The floating front bumper of a round cleaning robot, whose body is 81 mm high, is built on this shell. Datum: the robot's axis at floor level. The shell forms the bumper's face above z = 52 mm, flush with a body of 172.5 mm radius; below that a skirt is welded on, and a dark window 1.6 mm thick is glued over z = 29 to 67. Behind the window sit five sensors, 18 mm wide at z = 38 to 50, at 0, ±48 and ±75° from the nose. Springs 6 mm across push forward at x = ±26, y = -164.5, z = 33. Two lever switches at x = ±62.5, y = -140, z = 40 to 46, look 35° outward. The bumper moves back 4 mm over a deck at z = 73.6 that ends at 158.5 mm radius; at the end of this travel two cheeks of the chassis beside each spring, with their fronts at y = -158.4 and up to z = 38, meet the shell and take the knock. Eight screw posts of the skirt, 5 mm across, stand at 166.5 mm radius up to z = 26, at ±13, ±37, ±63 and ±85.5° from the nose. Two side-brush drives, centred on x = ±120, y = -87, reach out to 165.8 mm radius and up to z = 33.1. Knocks bring 0.13 J; 300,000 are made a year.

Knocks on the skirt pass through the shell, and its upper face stays in view, so I mould it in white PC-ABS, which is tough and welds to a skirt of the same plastic.

A curved wall at 167.6 to 169.9 mm radius carries skirt and window. Both its faces lean so that it thickens upward, and everything inside opens downward, so the mould needs no slides. At the top it turns inward as a 3 mm lip to 156 mm radius, which covers the gap over the deck.

Five ribs under the lip slide 0.1 mm above the deck and hold the bumper level when it is pressed from above. Sight openings for the sensors run up from the wall's foot, so the sensors go in from below. Each spring bears on a seat between two ribs. Two strikers are turned 35°, square to their switches.

Cut as a half ring, the wall would be weakest at its ends, so a gusset stiffens each.

CAD program (FreeCAD, mm):

```python
"""Bumper shell."""

import math

import FreeCAD as App
import Part
from FreeCAD import Vector

SIDES = (1, -1)  # left, right
DRAFT = 0.6
SKIN = 3
THIN = 2
COVE = 1.6
BODY_R = 172.5
SPLIT, DECK, TOP = 52, 73.6, 81
BUMPER_LOW = 16
BUMPER_END = -3.5
STRIP_T = 2
WINDOW_Z, WINDOW_ROUNDS, WINDOW_END = (29, 67), (17, 15), -16
STRIP_SCREWS = (-4.5, -27, -53, -77, -103, -127, -153, -175.5)
RETURN_X = 26
RETURN_Y = (-147, -164.5)
RETURN_Z = 33
BUMP_SWITCH = (62.5, -140)
BUMP_Z = 40
BUMP_TURN = 35
STRIKER = (4, 11.25)
PROXIMITY = (-15, -42, -90, -138, -165)  # infrared sensors behind the window
BRUSH = (120, -87)
BOX_RIM = 31.3
BOX_T = 1.8

ORIGIN, X_AXIS, Z_AXIS = Vector(0, 0, 0), Vector(1, 0, 0), Vector(0, 0, 1)


def polar(r, angle, centre=(0, 0)):
    return centre[0] + r * math.cos(math.radians(angle)), centre[1] + r * math.sin(math.radians(angle))


def bearing(a, b):
    return math.degrees(math.atan2(b[1] - a[1], b[0] - a[0]))


def lean(height):
    return height * math.tan(math.radians(DRAFT))


def by_switch(along, out=0):
    """A point measured from the left bump switch: along its case, and out toward the bumper."""
    return polar(out, BUMP_TURN - 90, polar(along, BUMP_TURN, BUMP_SWITCH))


def outline(points):
    """A polygon in the YZ plane; a third number rounds that corner."""
    corners = []
    for i, p in enumerate(points):
        at = Vector(0, p[0], p[1])
        if len(p) > 2:
            r = p[2]
            before, after = points[i - 1], points[(i + 1) % len(points)]
            u = (Vector(0, before[0], before[1]) - at).normalize()
            v = (Vector(0, after[0], after[1]) - at).normalize()
            half = u.getAngle(v) / 2
            reach = r / math.tan(half)
            middle = (u + v).normalize() * (r / math.sin(half) - r)
            corners.append((at + u * reach, at + middle, at + v * reach))
        else:
            corners.append((at,))
    edges = []
    for corner, following in zip(corners, corners[1:] + corners[:1]):
        if len(corner) > 1:
            edges.append(Part.Arc(*corner).toShape())
        edges.append(Part.LineSegment(corner[-1], following[0]).toShape())
    return Part.Face(Part.Wire(edges))


def prism(x0, x1, y0, y1, z0, z1):
    """A rectangle at height z0, drawn to z1 and narrowing by the draft on the way."""
    d = lean(abs(z1 - z0))
    low = (x0, x1, -y1, -y0)
    high = (x0 + d, x1 - d, -y1 + d, -y0 - d)
    if z1 < z0:
        low, high = high, low
    # a wedge tapers along y, so it is stood up afterwards
    wedge = Part.makeWedge(low[0], min(z0, z1), low[2], high[2], high[0],
                           low[1], max(z0, z1), low[3], high[3], high[1])
    return wedge.rotated(ORIGIN, X_AXIS, 90)


def pocket(angle, half_width, top):
    """A notch through the foot of the carrier wall."""
    return prism(163, 171.5, -half_width, half_width, SHELL_FOOT, top).rotated(ORIGIN, Z_AXIS, angle)


def turned(profile):
    """A profile of (radius, z) turned about the z axis."""
    return outline(profile).revolve(ORIGIN, Z_AXIS, 360)


def along_x(points, x0, x1):
    """An outline in (y, z), drawn along x."""
    return outline(points).translated(Vector(x0, 0, 0)).extrude(Vector(x1 - x0, 0, 0))


SHELL_IN, SHELL_OUT = 167.6, 169.9  # radii of the bumper's carrier wall at its foot
SHELL_FOOT = BUMPER_LOW + STRIP_T + 2


def shell_radius(z):
    return SHELL_OUT + lean(z - SHELL_FOOT)


def front_half(end=BUMPER_END):
    return along_x([(-190, 0), (end - lean(SPLIT), 0), (end, SPLIT), (end - lean(100 - SPLIT), 100), (-190, 100)], -190, 190)


def window_cutter(more=0):
    """All within the window's outline, seen from the side; its ends are round."""
    (z0, z1), (r0, r1) = WINDOW_Z, WINDOW_ROUNDS
    return along_x([(-200, z0 - more), (WINDOW_END + more, z0 - more, r0 + more),
                    (WINDOW_END + more, z1 + more, r1 + more), (-200, z1 + more)], -190, 190)


shell = turned([
    (SHELL_IN, SHELL_FOOT),
    (BODY_R - 0.2, SHELL_FOOT),
    (BODY_R - 0.2, SPLIT),
    (BODY_R - 0.5, 73, 3),
    (161, TOP, 3),
    (156, TOP),
    (155.9, TOP - SKIN),
    (160.2, TOP - SKIN, COVE),
    (SHELL_IN - lean(52), 72.2, COVE),
])

gusset = [(SHELL_IN, SPLIT - 6), (SHELL_IN + 1, SPLIT - 6), (SHELL_IN + 1, 73), (SHELL_IN - 3.2, 75.5)]
for s in SIDES:  # inside each end
    points = [Vector(s * x, BUMPER_END - THIN, z) for x, z in gusset]
    plate = Part.Face(Part.makePolygon(points + points[:1])).extrude(Vector(0, THIN - BUMPER_END, 0))
    shell = shell.fuse(plate.common(prism(-190, 190, BUMPER_END - THIN, 10, TOP, 0)))
shell = shell.common(front_half())

outside = turned([(SHELL_OUT - lean(1), SHELL_FOOT - 1), (180, SHELL_FOOT - 1), (180, 70), (shell_radius(70), 70)])
below = Part.makeBox(400, 400, SPLIT, Vector(-200, -200, 0))
shell = shell.cut(outside.common(window_cutter(0.1).fuse(below)))

room = turned([(0, SHELL_FOOT), (SHELL_IN + 0.5, SHELL_FOOT), (SHELL_IN + 0.5, 73), (160.8, TOP - 1), (0, TOP - 1)])

for s in SIDES:  # spring seats
    x, y = s * RETURN_X, RETURN_Y[1]
    mid = y - 5 + lean(TOP - RETURN_Z)
    shell = shell.fuse(prism(x - 1.3, x + 1.3, mid - 5, mid + 5, TOP, RETURN_Z - 4.5).common(room))
    for k in SIDES:
        cheek = prism(x + k * 5 - 1.8, x + k * 5 + 1.8, y - 9.5, y + 2.5, TOP, RETURN_Z - 4.5)
        shell = shell.fuse(cheek.common(room))
    shell = shell.cut(pocket(s * 9.5 - 90, 21, RETURN_Z - 4.5))  # the sensors' leads pass under the seat

face = lean(TOP - BUMP_Z - 3)
x, y = by_switch(*STRIKER)
for s in SIDES:  # strikers
    striker = prism(-3.2, 3.2, face - 2.4, face, TOP, BUMP_Z - 1).fuse(prism(-1.2, 1.2, -9, -1, TOP, BUMP_Z - 1))
    striker = striker.rotated(ORIGIN, Z_AXIS, s * BUMP_TURN).translated(Vector(s * x, y, 0))
    shell = shell.fuse(striker.common(room))

for a in (-8, -50, -90, -130, -172):  # ribs that slide on the deck
    rib = prism(156.3, 172, -0.7, 0.7, TOP, DECK + 0.1).rotated(ORIGIN, Z_AXIS, a)
    shell = shell.fuse(rib.common(room))

for a in PROXIMITY:
    shell = shell.cut(pocket(a, 9.4, 50))
for a in STRIP_SCREWS:  # clear of the skirt's posts
    shell = shell.cut(pocket(a, 3, SHELL_FOOT + 6.4))
for s in SIDES:  # clear of the brush drives
    shell = shell.cut(pocket(bearing((0, 0), (s * BRUSH[0], BRUSH[1])), 12, BOX_RIM + BOX_T + 1))

result = shell.removeSplitter()
Part.show(result)
```
